The edge of a round trampoline bed needs a reinforcing band. The bed is 0.5 mm woven cloth, 3,166 mm in diameter, in three panels whose seams stop short of the edge, so the band must hold the bed together there. Sixty webbing loops, one every 6°, straddle the edge. Their legs are 5 mm apart, cloth included, and are sewn down up to 45 mm in from the edge. Each loop pulls outward with up to 400 N.

The band must lie flat, follow the curve without puckers and stand weather. Our cutting tables are 2 m wide. Quote for 20,000 beds a year.

A straight strip would pucker on this curve, so the band is cut as flat ring sectors. Each covers 30° and is about 820 mm long. Twelve make a full ring, and they nest closely in the sheet.

The loops leave 4.5 mm beside the cloth. I fill it with two plies of 2.25 mm polypropylene belting. It must be a black, UV-stabilised grade, as plain polypropylene turns brittle in the sun. Laid with their joints staggered, one ply is always whole where the other is cut. If the band alone held the springs' pull, it would carry 60 × 400 / 2π ≈ 3.8 kN. On one ply of 50 × 2.25 mm that is 34 MPa.

The width of 50 mm takes the loops' 45 mm of stitching with 5 mm to spare. Each bed takes 24 sectors, 480,000 a year, so a steel-rule die pays and makes every piece alike.

The model, in FreeCAD:

```python
"""Bed hem."""

from math import cos, radians
import FreeCAD as App
import Part
from FreeCAD import Vector

TUBE = 45  # rails and legs
RING_OUTSIDE = 3660
SPRING_WIRE = 3.2
SPRING_FITTED = 170
HOOK_EDGE = 7.5
V_WIRE = 5
V_SIDE = 27
V_BEND = 7.5
CLOTH = 0.5
HEMS = 12
HEM_WIDTH = 50
HOOK_R = RING_OUTSIDE / 2 - TUBE + HOOK_EDGE
BAR_R = HOOK_R - SPRING_FITTED + (SPRING_WIRE + V_WIRE) / 2 - V_SIDE * cos(radians(30)) - 2 * V_BEND
BED_R = BAR_R - V_WIRE
HEM_T = (V_WIRE - CLOTH) / 2
inside = BED_R - HEM_WIDTH
outside = BED_R
height = HEM_T
arc = 360 / HEMS

sector = Part.makeCylinder(outside, height, Vector(0, 0, 0), Vector(0, 0, 1), arc)
result = sector.cut(Part.makeCylinder(inside, height))
Part.show(result)
```
